Water at up to 5.5 bar passes from a fixed aluminium elbow, 48.3 mm outside with 3 mm wall, into a hollow shaft that turns at 5 rpm. This part joins them under a gear housing, and no leak may reach the gears. Count downward from the housing's face. The shaft's ground nose is 46.95 mm across, has a 40 mm bore and ends at 19 mm; the elbow is welded on at 28 mm. A locknut of 63 mm diameter ends 2 mm above the face. The housing offers a 76 mm centring bore, 3.5 mm deep, and four M5 threads at x ±34, y ±34; heads of other M5 screws, 8.5 mm wide and 5 high, stand out at x ±43, y ±22. Leakage must leave by a 6 mm tube with an M5 fitting, square to the elbow's outlet. 20 a year.

Two seals with a drained space between them keep the gears dry: whatever passes the lower ring runs out before it meets the upper one. Both are O-rings of 3 mm cord in 52.2 mm grooves, squeezed to 2.6 mm, lightly because the shaft turns. The bore is 47.2 mm. Between the rings a 56 mm groove leads to the M5 port in the rim.

All three grooves lie within the depth of a flange 15 mm thick and 114 mm across, but the lower one ends level with its underside, where only 2.9 mm of metal is left out to the 58 mm neck. That is enough: water fills this groove below its O-ring and presses on the full 52.2 mm, and 0.55 × 2,140 = 1,177 N on this ring of 502 mm² makes 2.3 MPa, little even for 6061 softened by welding. The weld is 13 mm away. Pilot, bore and grooves are turned in one chucking to run true. 6061 welds to the elbow; the part is clear anodised afterwards.

The pilot is recessed to 1.5 mm above the face, which clears the locknut by 0.5 mm. Four 10 mm holes clear the other screws' heads. Pressure pushes down with 0.55 × 1,731 = 950 N, or 240 N on each M5.

CAD program (FreeCAD, mm):

```python
"""Inlet gland. The housing's face is at z = -80 (COVER_Z), and z points up into the housing."""

import FreeCAD as App
import Part
from FreeCAD import Vector

CLEAR = {3: 3.4, 4: 4.5, 5: 5.5, 6: 6.6, 8: 9}  # clearance holes, ISO 273
PITCH = {3: 0.5, 4: 0.7, 5: 0.8, 6: 1, 8: 1.25, 16: 2}
LEAD_IN = 0.5
SLIP = 0.05  # a pilot is this much under its bore
PIPE_D = 48.3
WATER_BORE = 40
SPIGOT_D = 47
THICK_GROOVE = (2.4, 4)
TURNING_GROOVE = 2.6  # a seal of 3 cord that turns, slides or floats is squeezed less
COVER_Z = -80
COVER_BORE = 66
TIE_HOLES = [(x, y) for x in (-43, 43) for y in (-22, 22)]
GLAND_HOLES = [(x, y) for x in (-34, 34) for y in (-34, 34)]
GLAND_PILOT = 76
GLAND_PILOT_L = 3
SHAFT_NOSE_Z = -99
INLET_NECK_Z = -108
INLET_FLANGE_T = 15
INLET_FLANGE_D = 114
INLET_RING_ZS = (-82.5, -93)
HEAD_ROOM = 10
LEAK_GROOVE = (56, 2.5)
LEAK_TAP = (5, 8)
LEAK_Z = sum(INLET_RING_ZS) / 2


def groove(d, root, z, width):
    """A groove in diameter d, from z on by width."""
    return [(d, z), (root, z), (root, z + width), (d, z + width)]


C = LEAD_IN
INLET_BORE, INLET_GROOVE = SPIGOT_D + 0.2, SPIGOT_D + 2 * TURNING_GROOVE
INLET_GROOVES = [(INLET_GROOVE, INLET_RING_ZS[0], THICK_GROOVE[1]), (LEAK_GROOVE[0], LEAK_Z, LEAK_GROOVE[1]), (INLET_GROOVE, INLET_RING_ZS[1], THICK_GROOVE[1])]
INLET_OUTLINE = [(PIPE_D, INLET_NECK_Z), (PIPE_D, INLET_NECK_Z + 3), (58, INLET_NECK_Z + 7), (58, COVER_Z - INLET_FLANGE_T), (INLET_FLANGE_D, COVER_Z - INLET_FLANGE_T, C), (INLET_FLANGE_D, COVER_Z, C),
                 (GLAND_PILOT - SLIP, COVER_Z), (GLAND_PILOT - SLIP, COVER_Z + GLAND_PILOT_L, C), (COVER_BORE, COVER_Z + GLAND_PILOT_L), (COVER_BORE, COVER_Z + 1.5), (INLET_BORE, COVER_Z + 1.5, C),
                 *[p for root, z, width in INLET_GROOVES for p in groove(INLET_BORE, root, z + width / 2, -width)], (INLET_BORE, SHAFT_NOSE_Z - 1), (WATER_BORE, SHAFT_NOSE_Z - 1), (WATER_BORE, INLET_NECK_Z)]


def corners(outline):
    """An outline as corners in the XZ plane, its chamfers written out."""
    points, out = [Vector(p[0] / 2, 0, p[1]) for p in outline], []
    for k, p in enumerate(points):
        if len(outline[k]) > 2:
            for j in (k - 1, k + 1):
                way = points[j % len(points)] - p
                way.normalize()
                out.append(p + way * outline[k][2])
        else:
            out.append(p)
    return out


def half_section(outline):
    points = corners(outline)
    return Part.Face(Part.makePolygon(points + [points[0]]))


def through_hole(x, y, d):
    return Part.makeCylinder(d / 2, -INLET_NECK_Z, Vector(x, y, INLET_NECK_Z))


LEAK_PORT = Vector(-INLET_FLANGE_D / 2, 0, LEAK_Z)
INWARD = Vector(1, 0, 0)

part = half_section(INLET_OUTLINE).revolve(Vector(0, 0, 0), Vector(0, 0, 1), 360)
for x, y in GLAND_HOLES:
    part = part.cut(through_hole(x, y, CLEAR[5]))
for x, y in TIE_HOLES:
    part = part.cut(through_hole(x, y, HEAD_ROOM))
part = part.cut(Part.makeCylinder(LEAK_TAP[0] / 2, LEAK_TAP[1], LEAK_PORT, INWARD))
part = part.cut(Part.makeCylinder((LEAK_TAP[0] - PITCH[5]) / 2, (INLET_FLANGE_D - LEAK_GROOVE[0]) / 2 + C, LEAK_PORT, INWARD))

result = part
Part.show(result)
```
